The robot's left shoulder has a detector and a lamp inside its cover, and a loudspeaker grille on the outside. One part should hold them all on the torso's side.

Measure outward from the torso's side face, forward from its seam, and up from the floor. Behind the seam the torso's side turns 5.2° inward from that face. Two M5 screws enter the torso 35 mm forward, at 975 and 1,053 mm; a 20 mm cable hole lies between them at 1,014. The cover's outer wall has its inner face 89 mm out. It is held by the grille's four M4 screws, 54 mm forward and 54 mm behind the seam, at 960 and 1,044 mm.

The detector (90 g) has the middle of its back 30 out, 142 forward, 991 up. It faces forward, turned 37° outward, with screws 46 mm above and below. The lamp's back (60 g) is centred 45 out, 82 forward, 1,075 up, turned 27° outward and facing 49° upward, with screws 36 mm either way along its slope. People may shove the grille inward with 150 N. 20 a year.

Three units face three ways, one of them at a compound angle. Sheet metal would need several brackets and a jig, so at 20 a year I print one piece in PA12.

Its base is a 4 mm plate that stands 2 mm off the torso on two pads around the M5 screws, so it seats on the pads even if the formed side isn't flat. A hard shove on the grille closes that gap at the seam, and the torso's side then backs the plate there. Behind the seam the side falls away, so the gap is 7 mm under the two rear posts, and the plate bends over the seam. Even with all 150 N on those two, that is 150 × 54 = 8,100 N mm on a section of 132 × 4² / 6 = 352 mm³, or 23 N/mm², about half of what PA12 bears.

Four tapered posts, 16 mm at the foot and 11 mm at the tip, reach the cover's inner face at 89 mm. Brass M4 inserts in their tips let the grille screws clamp the cover and come out again for service. Detector and lamp each get a 24 mm wide seat, 8 mm thick, on a web from the plate. Their light units need only 2.3 mm pilot holes for tapping screws. A 20 mm hole in the plate continues the cable way.

The model, in CadQuery:

```python
"""Left pod carrier. The pod is the shoulder's cover; in its frame x = 0 is the torso's side face, y = 0 the seam and z = 0 the floor.
Forward is -y. The right carrier is drawn, with outward along +x, and mirrored, so outward is -x in the result."""

import cadquery as cq

WALL = 3  # of all formed covers
POD_OUT = 92
POD_FRONT, POD_SWEEP = -192, 37  # the front face at the chest's side, and how far it turns outward
POD_BROW, POD_BROW_SWEEP, POD_BROW_SLOPE = (-100, 1103), 27, 41
POD_WINDOW, POD_WINDOW_AT = (52, 76), (54, 991)  # along its face, and z
POD_LAMP, POD_LAMP_AT = (50, 56), (48, -22)
POD_SCREWS, POD_WAY, POD_WAY_D = [(-35, 975), (-35, 1053)], (-35, 1014), 20  # y and z in the pod's frame
GRILLE_AT = (0, 1002)
GRILLE_SCREWS = (54, 42)
DETECTOR_DEPTH, LAMP_DEPTH, UNIT_EAR, CARRIER_T = 18, 14, 6, 4
CLEAR = {2.5: 2.9, 3: 3.4, 4: 4.5, 5: 5.5, 6: 6.6, 8: 9, 10: 11}
INSERT_D, INSERT_L = 5, 6
PILOT = 2.3  # for 2.9 mm tapping screws
SIDES = (1, -1)


def grid(x, y, at=(0, 0)):
    """The four corners of a pattern, x and y to each side of its middle."""
    return [(at[0] + i * x, at[1] + j * y) for j in SIDES for i in SIDES]


def pod_faces():
    """The planes of the window and the lamp, in the pod's frame; their x runs to the right as one faces them."""
    front = cq.Workplane("XZ", origin=(0, POD_FRONT, 0)).transformed(rotate=(0, POD_SWEEP, 0))
    brow = (
        cq.Workplane("XY", origin=(0, *POD_BROW))
        .transformed(rotate=(0, 0, POD_BROW_SWEEP))
        .transformed(rotate=(POD_BROW_SLOPE, 0, 0))
    )
    return front.transformed(offset=(*POD_WINDOW_AT, 0)), brow.transformed(offset=(*POD_LAMP_AT, 0))


def unit_seats():
    """Where the backs of the detector and the lamp lie, and their heights."""
    return [
        (face.transformed(offset=(0, 0, -WALL - 1 - depth)).plane, size[1] + 4)
        for face, size, depth in zip(pod_faces(), (POD_WINDOW, POD_LAMP), (DETECTOR_DEPTH, LAMP_DEPTH))
    ]


def make_right_pod_carrier():
    posts = grid(*GRILLE_SCREWS, GRILLE_AT)
    carrier = (
        cq.Workplane("YZ", origin=(2, 0, 0))
        .polyline([(-128, 950), (64, 950), (64, 1082), (-106, 1082), (-128, 1056)])
        .close()
        .extrude(CARRIER_T)
        .edges("|X")
        .fillet(6)
    )
    carrier = carrier.union(cq.Workplane("YZ", origin=(0.1, 0, 0)).pushPoints(POD_SCREWS).circle(8).extrude(3))
    for y, z in posts:
        post = cq.Solid.makeCone(8, 5.5, POD_OUT - WALL - 3, cq.Vector(3, y, z), cq.Vector(1, 0, 0))
        carrier = carrier.union(cq.Workplane(obj=post))

    for seat, height in unit_seats():  # each seat stands on a web
        outline = cq.Sketch().rect(24, height + 4 * UNIT_EAR).vertices().fillet(4)
        plate = cq.Workplane(seat).placeSketch(outline).extrude(-2 * CARRIER_T)
        root = seat.origin - seat.zDir * CARRIER_T
        web = (
            cq.Workplane("XY", origin=(0, 0, root.z - CARRIER_T / 2 - 3))
            .polyline([(3, root.y + 12), (root.x, root.y - 2), (root.x + 6, root.y + 5), (3, root.y + 44)])
            .close()
            .extrude(CARRIER_T)
        )
        pilots = (
            cq.Workplane(seat)
            .pushPoints([(0, way * (height / 2 + UNIT_EAR)) for way in SIDES])
            .circle(PILOT / 2)
            .extrude(-(2 * CARRIER_T + 1))
        )
        carrier = carrier.union(plate).union(web).cut(pilots)

    post_ends = cq.Workplane("YZ", origin=(POD_OUT - WALL, 0, 0)).pushPoints(posts)
    carrier = carrier.cut(post_ends.circle(INSERT_D / 2).extrude(-INSERT_L))
    carrier = carrier.cut(post_ends.circle(2.1).extrude(-(INSERT_L + 4)))
    carrier = carrier.cut(cq.Workplane("YZ").pushPoints(POD_SCREWS).circle(CLEAR[5] / 2).extrude(2 * CARRIER_T))
    return carrier.cut(cq.Workplane("YZ").pushPoints([POD_WAY]).circle(POD_WAY_D / 2).extrude(2 * CARRIER_T))


def make_left_pod_carrier():
    return make_right_pod_carrier().mirror("YZ")


result = make_left_pod_carrier()
```
